The front half of a robot's bell-shaped skirt, seen and touched by guests. Datum: floor centre, mm.
- Side panels lie on its outside, which must follow these radii (height: radius): 30: 254, 150: 267, 300: 263, 450: 243, 600: 212, 750: 171, 850: 137, 925: 111, 975: 101, 1,030: 99.
- It meets the rear half in the plane of the axle.
- A ring inside holds it by two M3 screws at height 132.7, 75 degrees to either side of straight ahead; their heads must lie flush.
- The figure's belly dips into its top edge, from 1,031 at 84 off centre to 923 in the middle, with a 2 mm seam.
- On the centre line: push button and socket with 22 mm threads at 903 and 863, and a sensor with an 18 mm thread at 193.
- Knocks and wet cloths. 200 a year.

A bell that is 267 mm in radius at 150 mm height, 254 at the hem and 99 at the waist would lock onto a one-piece mould. Split in the plane of the axle, the half draws straight off forwards. At 200 a year vacuum forming suits it, since the mould is cheap.

The sheet is ABS, which takes knocks, glues well and can be painted. The wall is 3 mm. The edge stops 0.09 mm short of the middle plane, to leave room for glue against the other half.

The router trims the hem at 30 mm and the dip for the belly, which comes down to 921 in the middle. Two 22.5 mm holes and one of 18.5 mm are drilled square to the curved wall, so that the fittings' collars don't tilt. But the collars are flat and the wall is round: those of the button and the socket, 25 mm across, stand some 0.5 to 0.8 mm off it at either side, where a wet cloth would press water in. So all three collars are bedded in elastic sealant all round, once the skirt is painted. It fills the gap, and what the nuts press out is wiped off flush; it is cut and renewed if a fitting is changed. The two ring screws get countersinks, because the side panels cover them.

The model, in FreeCAD:

```python
"""Skirt front."""

import math
import FreeCAD as App
import Part
from FreeCAD import Vector

WALL = 3
BUTT = 0.09  # each shell stops so far short of a butt joint, for the glue
HEM, WAIST = 30, 1030
BELL = [(249, 0), (254, HEM), (267, 150), (263, 300), (243, 450), (212, 600), (171, 750), (137, 850), (111, 925), (101, 975), (99, WAIST), (106, 1090)]
TONGUE = [(0, 923), (26, 931), (45, 955), (54, 988), (61, 1013), (71, 1026), (84, 1031), (100, 1032)]  # (y, z): the belly dips into the waistband
TONGUE_SEAM = 2
BUTTON_Z = 903
USB_Z = 863
SONAR_Z = 193
BUTTON_HOLE = 22.5
SONAR_HOLE = 18.5
RING_ANGLES = (15, 45, 75, 105)
RING_SINK = 0.3
THICK_T = 6.35
CLEAR = {3: 3.4, 4: 4.5, 5: 5.5, 6: 6.6, 8: 9}
SUNK = {3: 6.75, 4: 9}  # countersinks for ISO 10642
CHASSIS_Z = 120
CHASSIS_T = 9.53
FLOOR = CHASSIS_Z + CHASSIS_T
AXIS = Vector(0, 0, 1)


def spline(points, **options):
    curve = Part.BSplineCurve()
    curve.interpolate(Points=points, **options)
    return curve


def both_sides(half):
    return [*((-y, z) for y, z in half[:0:-1]), *half]


def along(curve, share):
    """Point and outward normal at that share of the length of a curve in the XZ plane."""
    u = curve.parameterAtDistance(share * curve.length(), curve.FirstParameter)
    tangent = curve.tangent(u)[0]
    return curve.value(u), Vector(tangent.z, 0, -tangent.x)


def bell_line(out=0.0):
    line = spline([Vector(r, 0, z) for r, z in BELL])
    points = []
    for k in range(31):
        point, normal = along(line, k / 30)
        points.append(point + normal * out)
    return spline(points, Parameters=[4 * k / 30 for k in range(31)])


def on_bell(z):
    """Radius and outward normal of the bell at that height, in the XZ plane."""
    line = bell_line()
    low, high = 0.0, 1.0
    for _ in range(30):
        share = (low + high) / 2
        point, normal = along(line, share)
        low, high = (share, high) if point.z < z else (low, share)
    return point.x, normal


def bell(out, start):
    """A wall of the skirt whose outside stands so far out, swept through 200 degrees from start."""
    outer, inner = bell_line(out), bell_line(out - WALL)
    profile = Part.Face(Part.Wire([
        outer.toShape(),
        Part.makeLine(outer.EndPoint, inner.EndPoint),
        inner.toShape(),
        Part.makeLine(inner.StartPoint, outer.StartPoint),
    ]))
    profile.rotate(Vector(0, 0, 0), AXIS, start)
    return profile.revolve(Vector(0, 0, 0), AXIS, 200)


def tongue():
    """What lies above the seam of the tongue, right through the front."""
    edge = both_sides([(y + TONGUE_SEAM * bool(y), z - TONGUE_SEAM) for y, z in TONGUE])
    corners = [edge[-1], (150, edge[-1][1]), (150, WAIST + 100), (-150, WAIST + 100), (-150, edge[0][1]), edge[0]]
    curve = spline([Vector(-300, y, z) for y, z in edge])
    lines = Part.makePolygon([Vector(-300, y, z) for y, z in corners])
    return Part.Face(Part.Wire([curve.toShape(), *lines.Edges])).extrude(Vector(310, 0, 0))


def front_holes(depth=10):
    """For the fittings, whose flat collars are bedded in elastic sealant on the round wall."""
    holes = []
    for z, d in ((BUTTON_Z, BUTTON_HOLE), (USB_Z, BUTTON_HOLE), (SONAR_Z, SONAR_HOLE)):
        radius, normal = on_bell(z)
        way = Vector(-normal.x, 0, normal.z)
        holes.append(Part.makeCylinder(d / 2, 2 * depth, Vector(-radius, 0, z) - way * depth, way))
    return holes


def ring_holes():
    """The level screws into the ring's edge: those in front."""
    z = FLOOR + THICK_T / 2
    radius = on_bell(z)[0] - RING_SINK
    holes = []
    for angle in RING_ANGLES:
        for side in (-1, 1):
            turn = math.radians(side * angle)
            out = Vector(math.cos(turn), math.sin(turn), 0)
            if out.x < 0:
                place = out * radius + Vector(0, 0, z)
                shank = Part.makeCylinder(CLEAR[3] / 2, 2 * WALL, place, -out)
                sink = Part.makeCone(SUNK[3] / 2, 0, SUNK[3] / 2, place, -out)
                head = Part.makeCylinder(SUNK[3] / 2, 2 * WALL, place, out)
                holes.append(shank.multiFuse([sink, head]))
    return holes


skirt = bell(0, 80)
skirt = skirt.common(Part.makeBox(300 - BUTT, 600, WAIST - HEM, Vector(-300, -300, HEM)))
skirt = skirt.cut(tongue())
for hole in front_holes() + ring_holes():
    skirt = skirt.cut(hole)

result = skirt
Part.show(result)
```
